- Keeps trousers, fingers and splashes off a motor and its wires on the outer side of a powered ankle.
- Datum: ankle axis on the housing's parting plane; x back, y up, z outward; this is a right leg, so that is a left-handed set. The cover stands on a face at z = 10.
- Motor: 60 mm across, ends at z 50.5, and its outside turns. For belt setting its centre moves between (2.3, 105.6) and (−0.5, 107.1).
- M3 threads at (−30, 72) and (38.5, 117.5).
- Keep clear of a block above y = 129, x −40 to 24, up to z 24; of a 42 mm flange at (−5.2, 54.9), up to z 27; of a step beside it, up to z 18.5, whose edge runs from (13.7, 65.2) to (37.9, 20.7); and of a plate above y = 141, up to z 26.
- A 7 mm cable bundle enters at (46.6, 110.4), z 29. A thin sensor cable leaves downward at x = 30.
- Knocks, rain. 10 a year.

Ten covers a year don't pay for a mould, and the shape has two heights and several mouths, so it is printed in PA12 with a 2 mm wall.

A drum 69 mm across stands over the motor. Its centre lies midway in the motor's travel, which leaves about 0.9 mm to the turning can at either end, and 1 mm over its top. With a top as thin as the wall that is too little for knocks: about 50 N on the middle of a 2 mm top bends it by 1 mm, on to the turning can. So the top is 4 mm thick, with the drum's outside at z 55.5; it takes about 250 N. The drum reaches y = 140.8, just under the plate. That gap would be 0.16 mm and a print can come out 0.3 mm too large, so the drum has a flat at y = 140.4 there, up to z 27, which leaves 0.6 mm. Behind it a lower hood, 40 mm high from the parting plane, gives the wires room without the drum's full height. With a recess of 46 mm round the flange, its lower edge would touch the housing's step at (17.6, 57.9); the recess is 48 mm across, which leaves about 0.6 mm.

One screw holds a flat ear in front. The other stands at the bottom of a well through the hood, so its head doesn't stick out. The bundle's mouth is 11 mm wide and the sensor cable's 7. The bundle's mouth opens upward, and goes on for 15 mm under the bundle so that the cover passes over it; left open, it would let rain run in on the wires. A plug of closed-cell foam closes it, cut to the mouth's shape, 12 mm wide, 26 high and 6 thick, and slit to a 6 mm hole for the bundle. It is put round the bundle before the cover, which squeezes it by about 1 mm in width and height; the sensor cable's mouth, at the bottom, stays open as a drain. Edges are rounded by 4 mm, so that cloth slides over them. The foam plug is a piece of its own, so the model below doesn't show it.

The part in OpenSCAD (millimetres):

```openscad
// Ankle cover. A drum over the flat motor and a lower hood over its wires, on the outer side.
// It is drawn with z outward and mirrored at the end, for a right leg: in the finished solid z points inward, and the cover stands on z = -10.

$fn = 180;
eps = 0.01;

CLEAR_3 = 3.4;
COVER_WALL = 2;
// Chains as [pitch, pinion teeth]
FINAL_CHAIN = [6.35, 8];  // ISO 606 04C, ASME B29.1 no. 25
MIDDLE_CHAIN = [4.7625, 7];  // 03C
SMALL_PULLEY_D = 13;
FINAL_THROW = 2.3;
INPUT_THROW = 4;
MOTOR_THROW = 3;
CUP_FLANGE_D = 42;
CUP_SWING = 37;
CUP_BOSS_R = CUP_FLANGE_D / 2 + 0.5;
ANKLE_FINAL_SEAT = 22.4;
BASE_FACE = 10;
ANKLE_TOP = 141;
ANKLE_BRIDGE = [-40, 129, 24];
ANKLE_BRIDGE_HALF = 24;
ANKLE_COVER_SCREWS = [[-30, 72], [38.5, 117.5]];
ANKLE_COVER_R = [34.5, 35];
ANKLE_COVER_TOP = [55.5, 40];
ANKLE_COVER_FLAT = [140.4, 27];  // y and upper end of the drum's flat under the plate
CLIP_POST = [56, 107];
CLIP_TURN = 160;
CLIP_REACH = 10;

function polar(radius, angle, centre = [0, 0]) = centre + radius * [cos(angle), sin(angle)];

function bearing_of(start, end) = atan2(end.y - start.y, end.x - start.x);

function pitch_radius(chain, teeth) = chain[0] / 2 / sin(180 / teeth);

// Distance between wheel and pinion at which a chain of so many links is taut.
function chain_span(chain, teeth, links, span = 80, rounds = 30) =
    rounds == 0 ? span :
    let (
        step = pitch_radius(chain, teeth) - pitch_radius(chain, chain[1]),
        slope = asin(step / span),
        needed = 2 * span * cos(slope) / chain[0] + (teeth + chain[1]) / 2 + (teeth - chain[1]) * slope / 180
    )
    chain_span(chain, teeth, links, span + (links - needed) * chain[0] / 2, rounds - 1);

// Distance between the pulleys for a belt of this effective length.
function belt_span(pulley, length, span = 60, rounds = 30) =
    rounds == 0 ? span :
    let (
        step = (pulley - SMALL_PULLEY_D) / 2,
        slope = asin(step / span),
        needed = 2 * span * cos(slope) + PI * (pulley + SMALL_PULLEY_D) / 2 + 2 * step * slope * PI / 180
    )
    belt_span(pulley, length, span + (length - needed) / 2, rounds - 1);

// Centre of a cup or housing that carries an axis off its centre.
function eccentric_seat(axis, throw, square, new) = polar(-throw, square + new, axis);

// Halfway between the ends of an eccentric's travel.
// Its settings are degrees from where the throw lies square to the chain or belt.
function midway(axis, throw, square, new, settings) =
    let (seat = eccentric_seat(axis, throw, square, new))
    (polar(throw, square + settings[0], seat) + polar(throw, square + settings[1], seat)) / 2;

// Shaft centres of the ankle drive
final_angle = 93.5;
motor = [0.5, 107];
final = polar(chain_span(FINAL_CHAIN, 37, 42), final_angle);
span = chain_span(MIDDLE_CHAIN, 38, 46);
apart = norm(motor - final);
fold = acos((pow(span, 2) + pow(apart, 2) - pow(belt_span(66, 225), 2)) / (2 * span * apart));
middle_angle = bearing_of(final, motor) - fold;
first = polar(span, middle_angle, final);
belt_angle = bearing_of(first, motor);

final_seat = eccentric_seat(final, FINAL_THROW, final_angle - 90, -CUP_SWING);
rear = midway(first, INPUT_THROW, middle_angle + 90, CUP_SWING, [CUP_SWING, -CUP_SWING]);
drum = midway(motor, MOTOR_THROW, belt_angle - 90, 15, [-30, 35]);

ear = ANKLE_COVER_SCREWS[0];
well = ANKLE_COVER_SCREWS[1];
way_in = polar(CLIP_REACH, CLIP_TURN, CLIP_POST);

// A disc from base to top with its upper edge rounded
module rounded_disc(centre, r, base, top, fillet) {
    translate(centre)
        rotate_extrude()
            polygon([
                [0, base], [r, base],
                for (a = [0 : 5 : 90]) [r - fillet + fillet * cos(a), top - fillet + fillet * sin(a)],
                [0, top]
            ]);
}

module body(less, base = BASE_FACE) {
    fillet = 4 - less;
    hull() {
        rounded_disc(drum, ANKLE_COVER_R[0] - less - 1, base, ANKLE_COVER_TOP[1] - less, fillet);
        rounded_disc(rear, ANKLE_COVER_R[1] - less, base, ANKLE_COVER_TOP[1] - less, fillet);
    }
    // the drum's top is twice as thick as the wall, against knocks
    rounded_disc(drum, ANKLE_COVER_R[0] - less, base, ANKLE_COVER_TOP[0] - 2 * less, fillet);
}

module shell() {
    difference() {
        union() {
            body(0);
            translate([0, 0, BASE_FACE])
                linear_extrude(COVER_WALL)
                    hull() {
                        translate(ear) circle(4);
                        translate(drum) circle(10);
                    }
        }
        body(COVER_WALL, BASE_FACE - eps);
    }
    translate([well.x, well.y, BASE_FACE])
        cylinder(d = 9, h = ANKLE_COVER_TOP[1] - 1.5 - BASE_FACE);
}

module cover() {
    difference() {
        shell();

        // Screw holes, one at the foot of the well
        translate([well.x, well.y, BASE_FACE + COVER_WALL])
            cylinder(d = 6.4, h = ANKLE_COVER_TOP[1] - BASE_FACE - COVER_WALL + eps);
        for (place = ANKLE_COVER_SCREWS)
            translate([place.x, place.y, BASE_FACE - eps])
                cylinder(d = CLEAR_3, h = COVER_WALL + 2 * eps);

        // Room for the bridge and the plate
        translate([ANKLE_BRIDGE[0], ANKLE_BRIDGE[1] - 0.4, 0])
            cube([ANKLE_BRIDGE[2] + 0.4 - ANKLE_BRIDGE[0], ANKLE_TOP - ANKLE_BRIDGE[1] + 0.4, ANKLE_BRIDGE_HALF + 0.4]);
        translate([ANKLE_BRIDGE[0], ANKLE_COVER_FLAT[0], 0])
            cube([ANKLE_BRIDGE[2] - ANKLE_BRIDGE[0], ANKLE_TOP - ANKLE_COVER_FLAT[0], ANKLE_COVER_FLAT[1]]);

        // wide enough to clear the housing's step too
        translate(final_seat)
            cylinder(d = 2 * CUP_BOSS_R + 5, h = ANKLE_FINAL_SEAT + 5);

        // Mouths for the harness and the angle sensor's cable; a foam plug closes the first round the harness
        hull()
            for (z = [0, ANKLE_BRIDGE_HALF + 5.2])
                translate([way_in.x, way_in.y, z])
                    rotate([0, 90, CLIP_TURN - 90])
                        cylinder(r = 5.5, h = 25);
        hull()
            for (z = [0, 21])
                translate([30, 48, z])
                    rotate([-90, 0, 0])
                        cylinder(r = 3.5, h = 62 - 48);
    }
}

mirror([0, 0, 1]) cover();
```
